In a tray made for 3.5-inch drives, this adapter holds a 2.5-inch drive, 69.85 wide, 100.45 long and up to 15 high, against the inner face of the far rail. Positions run forwards from the drive's connector end and up from its base plane. The drive has M3 side holes at 14 and 90.6, 3 up; the far rail takes the two on its side. The rails are 0.6 sheet, 101.9 apart inside, with countersunk holes for 6-32 screws at 28.5, 70.1 and 130.1, 6.35 up. A front wall stands at 149.2, and 26 mm of height is free. The connector loads the drive with 60 N lengthwise. All four drive screws are driven from outside the tray, at a bench. Yearly need: 100,000.

The adapter must bridge from rail to drive and carry threads, cheaply. A progressive-die pressing in galvanised DX51D, 0.8 thick, does both.

Its floor lies 15.4 from the base plane, 0.4 clear of the tallest drive. Flanges 101.9 over the outside bear on both rails, so the pan's own screws close no gap. The far flange ends 101.9 from the connector end, just ahead of the drive, which needs the rail's face to itself.

Three 6-32 screws hold the pan, in collars that lengthen the thread from 0.8 to 1.7, about two turns.

Two tabs, 10 wide, are bent up from the floor 70.15 from the far rail. If they took all 60 N, each would bend with 30 × 12.4 = 372 Nmm, or 28 MPa. Their ends stop 0.1 short of the base plane, which leaves 0.5 of metal beyond the countersinks; tabs 0.2 longer would stand 0.1 outside the free height. A third tab stands 0.45 ahead of the drive's front end and stops it from being fitted too far forward. Notches 7 wide in the near flange are there to let the screwdriver through to the tabs, but a near rail closed up to the base plane keeps a straight screwdriver from the tabs' two screws. The rail's designer is therefore asked for notches too, at 14 and 90.6, 7 wide, open at the base plane and 6.5 deep, through its turned edge as well; the rib and the pad pressed into the rail there must make way for them. Without these notches the two screws can't be driven from outside the tray.

The part in CadQuery (millimetres):

```python
"""Pan. The drive's connector end is at x = LENGTH and its base plane at z = HEIGHT; the brief's forwards is -x and its up is -z. The far rail is at +y."""

import cadquery as cq

LENGTH, HEIGHT, DRIVE_W, SMALL_W, SMALL_H = 147, 26, 101.6, 69.85, 15
BIG_X, BIG_Z = [LENGTH - 28.5 - d for d in (101.6, 41.6, 0)], HEIGHT - 6.35
SMALL_X, SMALL_Z = [LENGTH - 90.6, LENGTH - 14], HEIGHT - 3
THREAD = 3.5
CONE = 120
SMALL_HOLE = 3.3
SMALL_SINK = 4.8
RAIL_IN = DRIVE_W / 2 + 0.15
PAN_HALF = RAIL_IN  # both flanges bear on the rails, which spring by what the two widths scatter; no screw draws across a gap
PAN_T, PAN_R, PAN_X, PAN_TOP, FLOOR_Z = 0.8, 0.8, (-0.8, LENGTH - 0.2), HEIGHT - 0.5, HEIGHT - SMALL_H - 0.4
PAN_CORNER, FAR_FLANGE_END, FLOOR_EDGE, PAN_RELIEF, PAN_COLLAR, DRIVER_NOTCH = 2, 45.1, 50.6, 1, 0.9, 7
PAN_SCREWS = [(BIG_X[0], -1), (BIG_X[2], -1), (BIG_X[0], 1)]
TAB_Y, TAB_W, TAB_TOP, TAB_WINDOW = PAN_HALF - SMALL_W - 0.3, 10, HEIGHT - 0.1, (13, -3.2)  # window: width, far edge
STOP_X, STOP_Y, STOP_W, STOP_TOP, STOP_WINDOW = 46.1, 19.1, 19.5, 20.2, (23.4, 59)  # window: width, rear edge
PIP_D, PIP_H, PIP_Z = 1.2, 0.5, 13.7


def pan_floor():
    """The pan's floor between the bends of its flanges."""
    (x0, x1), bend, relief = PAN_X, PAN_HALF - PAN_R - PAN_T, FAR_FLANGE_END + PAN_RELIEF
    corners = [(x0, -bend), (x1, -bend), (x1, FLOOR_EDGE, 1), (relief, FLOOR_EDGE, 0.5), (relief, bend - PAN_T, 0.4),
               (FAR_FLANGE_END, bend - PAN_T, 0.4), (FAR_FLANGE_END, bend), (x0, bend)]
    floor = (
        cq.Workplane("XY", origin=(0, 0, FLOOR_Z - PAN_T))
        .polyline([c[:2] for c in corners])
        .close()
        .extrude(PAN_T)
    )
    for x, y, radius in (c for c in corners if len(c) == 3):
        corner = cq.selectors.NearestToPointSelector((x, y, FLOOR_Z - PAN_T / 2))
        floor = floor.edges("|Z").edges(corner).fillet(radius)
    return floor


def window(x0, x1, y0, y1):
    """A window in the floor, with rounded corners."""
    return (
        cq.Workplane("XY", origin=(x0, y0, FLOOR_Z - PAN_T))
        .box(x1 - x0, y1 - y0, PAN_T, centered=False)
        .edges("|Z")
        .fillet(0.7)
    )


def upright(plane, u0, u1, top):
    """The outline of a flange or tab of the pan, extruded right through the tray."""
    return (
        cq.Workplane(plane)
        .workplane(offset=-LENGTH)
        .moveTo(u0, 0)
        .lineTo(u1, 0)
        .lineTo(u1, top - PAN_CORNER)
        .tangentArcPoint((u1 - PAN_CORNER, top), relative=False)
        .lineTo(u0 + PAN_CORNER, top)
        .tangentArcPoint((u0, top - PAN_CORNER), relative=False)
        .close()
        .extrude(2 * LENGTH)
    )


def fold_up(face, section_plane, outer, way):
    """Bends a face up from the pan's floor, which lies toward `way`, so that its outer side stands at `outer`."""
    inner, bend, end = (outer + way * d for d in (PAN_T, PAN_R + PAN_T, PAN_R + 2.5 * PAN_T))
    bottom, bend_z = FLOOR_Z - PAN_T, FLOOR_Z + PAN_R
    sheet = (
        cq.Workplane(section_plane)
        .workplane(offset=-LENGTH)
        .moveTo(end, bottom)
        .lineTo(bend, bottom)
        .tangentArcPoint((outer, bend_z), relative=False)
        .lineTo(outer, HEIGHT + 1)
        .lineTo(inner, HEIGHT + 1)
        .lineTo(inner, bend_z)
        .tangentArcPoint((bend, FLOOR_Z), relative=False)
        .lineTo(end, FLOOR_Z)
        .close()
        .extrude(2 * LENGTH)
    )
    return sheet.intersect(face)


def emboss(body, point, direction):
    """Presses a pip with 45 degree walls out of the sheet's face at point."""
    point, direction = cq.Vector(*point), cq.Vector(*direction)
    pip = cq.Solid.makeCone(PIP_D / 2 + PIP_H, PIP_D / 2, PIP_H, point, direction)
    return body.union(pip).cut(pip.moved(cq.Location(direction * -PAN_T)))


# floor, with the windows that the two drive tabs and the stop leave in it
back = PAN_R + 1.5 * PAN_T
pan = pan_floor()
for x in SMALL_X:
    pan = pan.cut(window(x - TAB_WINDOW[0] / 2, x + TAB_WINDOW[0] / 2, TAB_Y - back, TAB_WINDOW[1]))
pan = pan.cut(window(STOP_X - back, STOP_WINDOW[1], STOP_Y - STOP_WINDOW[0] / 2, STOP_Y + STOP_WINDOW[0] / 2))

# flanges with their tapped collars
notches = (
    cq.Workplane("XY", origin=(0, -PAN_HALF, SMALL_Z - DRIVER_NOTCH / 2))
    .pushPoints([(x, 0) for x in SMALL_X])
    .box(DRIVER_NOTCH, 4 * PAN_T, PAN_TOP - SMALL_Z + DRIVER_NOTCH, centered=(True, True, False))
    .edges("|Y")
    .fillet(DRIVER_NOTCH / 2 - 0.5)
)
pan = pan.union(fold_up(upright("XZ", *PAN_X, PAN_TOP), "YZ", -PAN_HALF, 1).cut(notches))
pan = pan.union(fold_up(upright("XZ", PAN_X[0], FAR_FLANGE_END, PAN_TOP), "YZ", PAN_HALF, -1))
for x, side in PAN_SCREWS:
    screw = cq.Workplane("XZ", origin=(x, side * PAN_HALF, BIG_Z))
    depth = side * (PAN_T + PAN_COLLAR)
    pan = pan.union(screw.circle((THREAD + PAN_T) / 2).extrude(depth))
    pan = pan.cut(screw.circle(THREAD / 2).extrude(depth, combine=False))

# stop and tabs for the small drive
pan = pan.union(fold_up(upright("YZ", STOP_Y - STOP_W / 2, STOP_Y + STOP_W / 2, STOP_TOP), "XZ", STOP_X, -1))
pan = emboss(pan, (STOP_X - PAN_T, STOP_Y, PIP_Z), (-1, 0, 0))
for x in SMALL_X:
    pan = pan.union(fold_up(upright("XZ", x - TAB_W / 2, x + TAB_W / 2, TAB_TOP), "YZ", TAB_Y, -1))
    pan = emboss(pan, (x, TAB_Y - PAN_T, PIP_Z), (0, -1, 0))
pan = (
    pan.copyWorkplane(cq.Workplane("XZ", origin=(0, TAB_Y - PAN_T, 0)))
    .pushPoints([(x, SMALL_Z) for x in SMALL_X])
    .cskHole(SMALL_HOLE, SMALL_SINK, CONE, depth=PAN_T)
)

result = pan
```
